- Job: the flat backbone of a small racing quadcopter; it carries four motors and the flight controller.
- Datum: the middle of the four motors, x across, y lengthwise.
- Motors at x ±39.4, y ±33.4 mm, standing on top. Each base is 9.8 mm across and takes three M1.4 screws from below on a 6.6 mm circle, one of them pointing straight outward. The shaft's end, with a 2.6 mm clip, turns at the mounting face.
- Controller above: four M2 screws from below, 18.03 mm from the datum on the x and y axes. They must not turn when the nuts above are undone.
- The controller's USB socket and button face down near the centre, and must be reached from below.
- Covers 8.6 mm wide enclose the arms.
- Load: 40 N up or down at any motor without lasting bend.
- Outdoors, dry. Mass matters. 300 a year.

The 40 N at a motor decides the section. I take 7075-T6 sheet, 2 mm thick, with arms 6.2 mm wide: 4.13 mm³ of section modulus, 37.6 mm from motor to hub, so an arm yields at about 55 N. At 1.5 mm it would yield at 31 N.

The hub is a 28 mm square turned by 45°, so that the arms leave from its sides and the controller's screws sit in its corners. The bare corners would leave 0.25 mm beside an M2 hole, so each gets a round ear of 2.9 mm radius, which leaves 1.9 mm. These holes are tapped, and the screws stand in them as studs.

An 18 mm window opens the centre for the USB plug and saves mass. The motor pads are 10.6 mm across, with a 3 mm hole that clears the shaft's clip. Every feature goes straight through, so the plate is drilled, tapped and routed in one set-up.

CAD program (OpenSCAD, mm):

```openscad
// Main plate.

$fn = 96;
eps = 0.01;

motor_x = 39.4;
motor_y = 33.4;
arm_length = norm([motor_x, motor_y]);
arm_angle = atan2(motor_y, motor_x);
corners = [[-1, -1], [1, -1], [1, 1], [-1, 1]];  // front left, front right, rear right, rear left
plate_t = 2;
arm_w = 6.2;
pad_d = 10.6;
hub_square = 28;
ear_r = 2.9;
plate_fillet = 2;
centre_window = 18;  // for the USB socket, the boot button and cooling air
centre_window_r = 4;
shaft_relief_d = 3;
motor_hole_d = 1.6;
stack_pitch = 25.5;
stack_r = stack_pitch / sqrt(2);
stack_screw_d = 2;
motor_pcd = 6.6;

// Puts x along that arm.
module arm_place(corner) {
    rotate(atan2(corner[1] * motor_y, corner[0] * motor_x)) children();
}

module polar(r, n) {
    for (i = [0 : n - 1]) rotate(i * 360 / n) translate([r, 0]) children();
}

module plate_outline() {
    offset(r = -plate_fillet) offset(delta = plate_fillet) {
        rotate(45) square(hub_square, center = true);
        polar(stack_r, 4) circle(r = ear_r);
        for (side = [1, -1])
            rotate(side * arm_angle) square([2 * arm_length, arm_w], center = true);
        for (corner = corners)
            translate([corner[0] * motor_x, corner[1] * motor_y]) circle(d = pad_d);
    }
}

module plate_openings() {
    rotate(45)
        offset(r = centre_window_r)
            square(centre_window - 2 * centre_window_r, center = true);
    polar(stack_r, 4) circle(d = stack_screw_d);  // tapped M2
    for (corner = corners)
        arm_place(corner) translate([arm_length, 0]) {
            circle(d = shaft_relief_d);
            polar(motor_pcd / 2, 3) circle(d = motor_hole_d);
        }
}

difference() {
    linear_extrude(plate_t) plate_outline();
    translate([0, 0, -eps]) linear_extrude(plate_t + 2 * eps) plate_openings();
}
```
